The base of a 10 in drum pad carries all other pieces and hangs from an upright L-rod; sizes are in mm, heights from its underside, angles from the rod's side. It takes a loose 3 mm ring, 251 outside, at height 38; six M5 rods from 30° on a 275 circle, each pulling 200 N on a flanged, knurled heat-set nut (flange 10, knurl root 6.5) at height 35 to 45; a sensor plate on three 18 mm pads (radius 58 from 0°, height 39); a 10 mm sensor pad on the floor; and a two-screw jack board whose 11 mm nose leaves at −90°, 35 toward the rod, height 11.5. Toward the rod, 141 out, it fills a steel U 52 wide and 33.6 high inside, screwed on 104 out, and guides a 21 × 9 eye; 50 N may land on the far rim (radius 133), and 40,000 are needed yearly, for indoor use.

One piece has to hold the rods' pull, the sensors and the clamp, and 40,000 a year pays for a mould with slides, so it is injection moulded in ABS with 3 mm main walls.

A bowl with a stepped flange gives the sensors a floor and the ring a seat inside a low ridge, with a small key against turning. Six tapered lugs are cored from below round a boss. The nut goes in from below, so its flange bears on the boss: 200 N on about 45 mm² is 4.4 MPa. Three 2.3 mm gussets tie each lug to the bowl.

The block inside the U is cored from above and below. Its two 3 mm side walls, 33 mm deep, take 50 N × 213 mm from the far rim, about 10 MPa. Two spines carry them on across the floor. The eye's pocket and the jack's hole point sideways and need a slide each. Hollow posts carry the plate's pads, and four 30 mm vents open the floor.

CAD program (CadQuery, mm):

```python
"""Base."""

from math import radians, tan
import cadquery as cq

LUGS, FIRST_LUG, ROD_CIRCLE_R = 6, 30, 137.5
WALL, RIB, DRAFT = 3, 1.8, 1
SLOPE = tan(radians(DRAFT))
BASE_R, SKIRT_Z, FLANGE_Z, FLANGE_ROUND = 137, 20, 38, 2
RIDGE_R, RIDGE_W, RIDGE_H = 126.2, 1.3, 2.5
KEY_W = 3
KEY_H = 2
KEY_ANGLE = -90
LUG_BOTTOM, LUG_TOP, LUG_ROUND, LUG_BLEND = 18, 50.5, 1.2, 1
LUG_FOOT_R, LUG_WAIST_R, LUG_TOP_R = 11, 9.7, 6.6
LUG_MOUTH_D, LUG_MOUTH_Z = 8.5, 45
NUT_D = 6.5
NUT_L = 10
NUT_FLANGE_T = 1
NUT_SEAT_Z = LUG_MOUTH_Z - NUT_L + NUT_FLANGE_T
LUG_BOSS_R, LUG_CORE_R, LUG_CORE_Z = 5.6, 6.7, 41
BOWL_R, BOWL_FLAT_X, JACK_FLAT, BOWL_ROUND = 103, 80, 88, 4
WEB, GUSSET_Y, SPINE_Y, SPINE_Z, SPINE_END_Z = 2.3, 9, 24, 34, 14  # three gussets brace each lug, two spines carry the pad from the clamp
VENT_D, VENT_CIRCLE_R, VENT_ANGLES = 30, 78, (60, 143, 180, 217)
POST_WALL, POST_R, CUP_PLAY, CUP_WALL, CUP_H = 2.5, 58, 0.5, 1.5, 1.2
CLAMP_X, CLAMP_W, CLAMP_H = 158.5, 52, 37.6
AXIS_Z = CLAMP_H / 2
COVER_T, COVER_BEND_R = 2, 3  # hardening steel bends no tighter
L_ROD_X = 141
L_ROD_HOLE_D = 12.6
COVER_SCREW_X = 104
COVER_SCREW_Y = 12.5
COVER_HOLE_D = 5.3
BOSS_D = 7.5
PILOT_D = 2.9
FRONT_X, BLOCK_PLAY = CLAMP_X - COVER_T, 0.3  # inside the cover's front; play of the block in the cover
BLOCK_X, BLOCK_BOTTOM, BLOCK_TOP = FRONT_X - BLOCK_PLAY, COVER_T + BLOCK_PLAY, CLAMP_H - COVER_T
EYE_R = 10.5
EYE_T = 9
EYE_PLAY = 0.4
POCKET_X, POCKET_W, POCKET_H = L_ROD_X - EYE_R - EYE_PLAY, 2 * (EYE_R + EYE_PLAY), EYE_T + 2 * EYE_PLAY
SHELF_Z, KEEPER_Z = AXIS_Z - POCKET_H / 2, AXIS_Z + POCKET_H / 2
SHELL_R, EDGE_Z = 125, 68  # the bearing edge for a standard 10 inch head
FOAM_D = 18
FOAM_T = 10
COLUMN_H = 20
FOAM_PRELOAD = 2  # foam columns on the sensor plate stand so far above the ring's bearing edge with the head off
COLUMNS = 3
PLATE_T = 1
POST_Z = EDGE_Z + FOAM_PRELOAD - COLUMN_H - PLATE_T - FOAM_T
RIM_PAD_D = 10
RIM_PIEZO_R, RIM_PIEZO_ANGLE = 66, -90  # on the floor, in line with a lug; its free edge answers to the shock of a rim stroke
JACK_ANGLE, JACK_X, JACK_Y, JACK_Z = -90, JACK_FLAT - WALL, 35, 11.5  # between two lugs, with room for fingers beside the plug
JACK_RISE = 8
JACK_HOLE_D = 11.4
JACK_SEAT_D = 15
JACK_SEAT_X = JACK_FLAT + 0.5
BOARD_HOLES = [(-10, -15), (-10, 15)]
BOARD_POST_D, BOARD_PILOT_D, BOARD_PILOT_L = 6, 2.3, 11
BOARD_Z = JACK_Z + JACK_RISE
LUG_ANGLES = [FIRST_LUG + i * 360 / LUGS for i in range(LUGS)]
POST_ANGLES = [i * 360 / COLUMNS for i in range(COLUMNS)]
BOARD_POSTS = [(JACK_X + x, JACK_Y + y) for x, y in BOARD_HOLES]  # before the turn to the jack's side
COVER_SCREWS = [(COVER_SCREW_X, side * COVER_SCREW_Y) for side in (-1, 1)]


def turn(part, angle):
    """The part turned about z."""
    return part.rotate((0, 0, 0), (0, 0, 1), angle)


def around(part, radius, angles):
    """Copies of a part on a circle about z."""
    out = part.translate((radius, 0, 0))
    return cq.Workplane().newObject([s for angle in angles for s in turn(out, angle).vals()])


def at(part, points):
    """Copies of a part at points (x, y)."""
    return cq.Workplane().newObject([part.translate((x, y, 0)).val() for x, y in points])


def outline(*corners):
    """A face through corners (x, y), or (x, y, radius) where they are rounded."""
    points = [c[:2] for c in corners]
    face = cq.Sketch().polygon(points + points[:1])
    for x, y, radius in (c for c in corners if len(c) == 3):
        face = face.reset().vertices(cq.selectors.NearestToPointSelector((x, y, 0))).fillet(radius)
    return face.reset()


def turned(*corners):
    """The solid of a half section (r, z) about z."""
    return cq.Workplane("XZ").placeSketch(outline(*corners)).revolve(360, (0, 0, 0), (0, 1, 0))


def cone(d, z0, z1, draft=DRAFT):
    """A pin that is d across at z0 and narrows toward z1."""
    return turned((0, z0), (d / 2, z0), (d / 2 - abs(z1 - z0) * tan(radians(draft)), z1), (0, z1))


def taper(x0, x1, y0, y1, z0, z1, draft=DRAFT):
    """A block that has these sizes at z0 and narrows toward z1."""
    inset = abs(z1 - z0) * tan(radians(draft))
    return (
        cq.Workplane("XY", origin=((x0 + x1) / 2, (y0 + y1) / 2, z0))
        .rect(x1 - x0, y1 - y0)
        .workplane(offset=z1 - z0)
        .rect(x1 - x0 - 2 * inset, y1 - y0 - 2 * inset)
        .loft(ruled=True)
    )


def bowl(inset, top):
    """The bowl under the flange, flat at the clamp and at the jack; inset is measured from its outside."""
    lean = (top - inset) * SLOPE
    part = cone(2 * (BOWL_R - inset), inset, top, -DRAFT)
    for angle, x in ((0, BOWL_FLAT_X - inset), (JACK_ANGLE, JACK_FLAT - inset)):
        side = outline((x, inset), (x + lean, top), (BASE_R, top), (BASE_R, inset))
        part = part.cut(turn(cq.Workplane("XZ", origin=(0, BASE_R, 0)).placeSketch(side).extrude(2 * BASE_R), angle))
    part = part.edges().filter(lambda e: e.BoundingBox().zlen > WALL).fillet(2 * WALL - inset)
    return part.edges("<Z").fillet(BOWL_ROUND - inset)


def shell_key():
    return turn(taper(SHELL_R - 2 * WALL, RIDGE_R + RIDGE_W / 2, -KEY_W / 2, KEY_W / 2, FLANGE_Z, FLANGE_Z + KEY_H, 5), KEY_ANGLE)


def lug():
    """A lug from the skirt's edge upward."""
    wire = (
        cq.Workplane()
        .moveTo(0, LUG_TOP)
        .lineTo(0, SKIRT_Z)
        .lineTo(LUG_FOOT_R, SKIRT_Z)
        .threePointArc((LUG_WAIST_R, (SKIRT_Z + LUG_TOP) / 2), (LUG_TOP_R, LUG_TOP))
        .close()
        .val()
    )
    half = cq.Sketch().face(wire).vertices(cq.selectors.NearestToPointSelector((LUG_TOP_R, LUG_TOP, 0))).fillet(LUG_ROUND).reset()
    return cq.Workplane("XZ").placeSketch(half).revolve(360, (0, 0, 0), (0, 1, 0))


def lug_core():
    """The hollow of a lug: a cone from below, round the boss that takes the nut, and the mouth."""
    core = turned((0, 0), (LUG_FOOT_R - WALL + 0.5, 0), (LUG_FOOT_R - WALL, LUG_BOTTOM), (LUG_CORE_R, LUG_CORE_Z, 0.4), (LUG_BOSS_R, LUG_CORE_Z, 0.4),
                  (LUG_BOSS_R - 0.1, NUT_SEAT_Z), (NUT_D / 2, NUT_SEAT_Z), (NUT_D / 2, LUG_MOUTH_Z), (0, LUG_MOUTH_Z))
    return core.union(cone(LUG_MOUTH_D, LUG_TOP, LUG_MOUTH_Z))


def flange():
    """The flange with its skirt, the ridge that centres the shell, and the lugs."""
    roof, skirt_in, ridge_z = FLANGE_Z - WALL, BASE_R - WALL, FLANGE_Z + RIDGE_H
    ridge = turned((RIDGE_R, FLANGE_Z), (RIDGE_R + RIDGE_W, FLANGE_Z), (RIDGE_R + RIDGE_W - 0.1, ridge_z, 0.5), (RIDGE_R + 0.1, ridge_z, 0.5))
    foot = turned((0, LUG_BOTTOM), (LUG_FOOT_R - 0.1, LUG_BOTTOM, 1.5), (LUG_FOOT_R, SKIRT_Z), (0, SKIRT_Z))
    part = turned((0, SKIRT_Z), (BASE_R, SKIRT_Z), (BASE_R - (FLANGE_Z - SKIRT_Z) * SLOPE, FLANGE_Z, FLANGE_ROUND), (0, FLANGE_Z))
    part = part.union(around(lug(), ROD_CIRCLE_R, LUG_ANGLES))
    part = part.edges().filter(lambda e: e.geomType() == "BSPLINE").fillet(LUG_BLEND)
    part = part.union(ridge).union(shell_key()).union(around(foot, ROD_CIRCLE_R, LUG_ANGLES))
    return part.cut(turned((0, 0), (skirt_in + SKIRT_Z * SLOPE, 0), (skirt_in - (roof - SKIRT_Z) * SLOPE, roof, 1), (0, roof)))


def clamp_block():
    """The block inside the clamp cover, and the pad under the cover's seat."""
    back, half, front, roof = BOWL_FLAT_X - 1, CLAMP_W / 2 - 0.1, BASE_R - WALL - 1, FLANGE_Z - WALL
    lower, upper = [taper(back, BLOCK_X, -half, half, SKIRT_Z, z) for z in (BLOCK_BOTTOM, BLOCK_TOP)]
    return (
        lower.union(upper)
        .edges("|Y")
        .filter(lambda e: e.Center().x > L_ROD_X and abs(e.Center().z - SKIRT_Z) > 1)
        .fillet(COVER_BEND_R)
        .union(at(cone(BOSS_D, BLOCK_BOTTOM, COVER_T), COVER_SCREWS))  # pads that the lower screws clamp on
        .union(taper(back, front, -half, half, SKIRT_Z, roof, -DRAFT))
        .union(taper(back, front - 0.5, -half - WALL, half + WALL, roof, BLOCK_TOP - WALL))
    )


def eye_pocket(end):
    """The slot that guides the eye between shelf and keeper, open toward the cover's front."""
    pocket = taper(-POCKET_H / 2, POCKET_H / 2, -POCKET_W / 2, POCKET_W / 2, POCKET_X, end, -DRAFT / 2)
    return pocket.rotate((0, 0, 0), (0, 1, 0), 90).translate((0, 0, AXIS_Z))


def clamp_hollows():
    """The cover's seat, the block's cells, the eye's pocket and the L-rod's way through it."""
    first, last, floor, pocket, half = BOWL_FLAT_X + 1, BLOCK_X - WALL, BLOCK_BOTTOM + WALL, POCKET_W / 2, CLAMP_W / 2
    cells = [(last, pocket + WEB, half - WALL), (last, WALL - half, -pocket - WEB), (POCKET_X - WALL, -pocket, pocket)]
    part = cq.Workplane()
    for x, y0, y1 in cells:
        part = part.union(taper(first, x, y0, y1, BLOCK_TOP, floor, DRAFT / 2))
    part = part.cut(at(cone(BOSS_D, BLOCK_TOP, floor, -DRAFT / 2), COVER_SCREWS))
    for z, way in ((COVER_T, 1), (BLOCK_TOP, -1)):
        part = part.union(at(cone(PILOT_D, z, AXIS_Z, DRAFT / 2), COVER_SCREWS))
        part = part.union(at(cone(COVER_HOLE_D - 0.6, z, z + way * 0.6, 45), COVER_SCREWS))
    part = part.union(taper(BOWL_FLAT_X - 2 * WALL, CLAMP_X, -half - 0.3, half + 0.3, BLOCK_TOP, FLANGE_Z + RIDGE_H + 1, -DRAFT))
    part = part.union(eye_pocket(CLAMP_X))
    for z0, z1 in ((BLOCK_BOTTOM, SHELF_Z - WALL), (BLOCK_TOP, KEEPER_Z + WALL)):
        part = part.union(taper(POCKET_X, last, -pocket, pocket, z0, z1))
    way_through = (
        cq.Workplane("XY", origin=(L_ROD_X + 1, 0, SHELF_Z - WALL))
        .slot2D(L_ROD_HOLE_D + 3, L_ROD_HOLE_D + 1)
        .extrude(POCKET_H + 2 * WALL)
    )
    return part.union(way_through)


def bowl_edges(part, z):
    """Where the bowl meets the flange's face at z."""
    return part.edges().filter(
        lambda e: abs(e.positionAt(0.5).z - z) < 0.01 and (e.positionAt(0.5) - cq.Vector(0, 0, z)).Length < BOWL_R + WALL
    )


def cup(d):
    """A low rim on z = 0 that places a foam pad."""
    r = d / 2 + CUP_PLAY
    return turned((r, 0), (r + CUP_WALL, 0), (r + CUP_WALL - 0.1, CUP_H), (r + 0.2, CUP_H))


def post():
    """A post for a pad of the sensor plate."""
    top = FOAM_D / 2 + CUP_PLAY + CUP_WALL
    foot = top + (POST_Z - WALL) * SLOPE
    stem = turned((0, WALL - 1), (foot + 1.5, WALL - 1), (foot + 1.5, WALL), (foot, WALL, 1), (top, POST_Z), (0, POST_Z))
    return stem.union(cup(FOAM_D).translate((0, 0, POST_Z)))


def web(root, tip, *corners):
    """A rib through corners (x, z), which thins from the level of its root to that of its tip."""
    return (
        cq.Workplane("XZ", origin=(0, WEB, 0))
        .placeSketch(outline(*corners))
        .extrude(2 * WEB)
        .intersect(taper(-2 * BASE_R, 2 * BASE_R, -WEB / 2, WEB / 2, root, tip, DRAFT / 2))
    )


def along_jack(d, x0, x1, draft=0):
    """A pin on the jack's axis, d across at x0, before the turn to the jack's side."""
    return cone(d, 0, x1 - x0, draft).rotate((0, 0, 0), (0, 1, 0), 90).translate((x0, JACK_Y, JACK_Z))


roof, skirt, post_d = FLANGE_Z - WALL, BASE_R - WALL + 1, FOAM_D + 2 * (CUP_PLAY + CUP_WALL)
gusset = web(roof, 0, (BOWL_FLAT_X - WALL, roof), (skirt, roof), (skirt, SKIRT_Z - 0.7), (BOWL_R + WALL, 0, 10), (BOWL_FLAT_X - WALL, 0))
spine = web(WALL - 1, SPINE_Z, (BOWL_FLAT_X, 0), (BOWL_FLAT_X, SPINE_Z), (0, SPINE_Z), (-BOWL_R, SPINE_END_Z), (-BOWL_R, 0))

base = flange().union(bowl(0, roof))
base = bowl_edges(base, roof).fillet(WALL / 3)
base = base.union(clamp_block()).union(around(at(gusset, [(0, y) for y in (-GUSSET_Y, 0, GUSSET_Y)]), 0, LUG_ANGLES))
base = base.cut(bowl(WALL, FLANGE_Z + 1)).cut(around(lug_core(), ROD_CIRCLE_R, LUG_ANGLES))
base = bowl_edges(base, FLANGE_Z).fillet(WALL)
base = base.cut(clamp_hollows())

# On the floor: spines, hollow posts for the sensor plate, seats for the rim's disc and the jack, posts for the board
spines = spine.translate((0, -SPINE_Y, 0)).union(spine.translate((0, SPINE_Y, 0))).intersect(bowl(WALL / 2, roof))
jack_side = (
    taper(JACK_X, JACK_X + 1.5, JACK_Y - JACK_SEAT_D / 2, JACK_Y + JACK_SEAT_D / 2, WALL - 1, BOARD_Z - 0.5, 0)
    .union(along_jack(JACK_SEAT_D, JACK_X + 2, JACK_SEAT_X))
    .union(at(cone(BOARD_POST_D, BOARD_Z, WALL, -DRAFT), BOARD_POSTS))
)
jack_holes = (
    along_jack(JACK_HOLE_D, JACK_X, JACK_SEAT_X, -DRAFT)
    .union(at(cone(BOARD_PILOT_D, BOARD_Z, BOARD_Z - BOARD_PILOT_L, DRAFT / 2), BOARD_POSTS))
    .union(at(cone(BOARD_POST_D - WALL + 0.5, 0, BOARD_Z - BOARD_PILOT_L - RIB), BOARD_POSTS))
)
base = (
    base.union(spines)
    .union(around(post(), POST_R, POST_ANGLES))
    .union(around(cup(RIM_PAD_D).translate((0, 0, WALL)), RIM_PIEZO_R, [RIM_PIEZO_ANGLE]))
    .union(turn(jack_side, JACK_ANGLE))
    .cut(around(cone(post_d - 2 * POST_WALL, POST_Z - POST_WALL, 0, -DRAFT), POST_R, POST_ANGLES))
    .cut(around(cone(VENT_D, 0, WALL, -DRAFT), VENT_CIRCLE_R, VENT_ANGLES))
    .cut(turn(jack_holes, JACK_ANGLE))
)

result = base
```
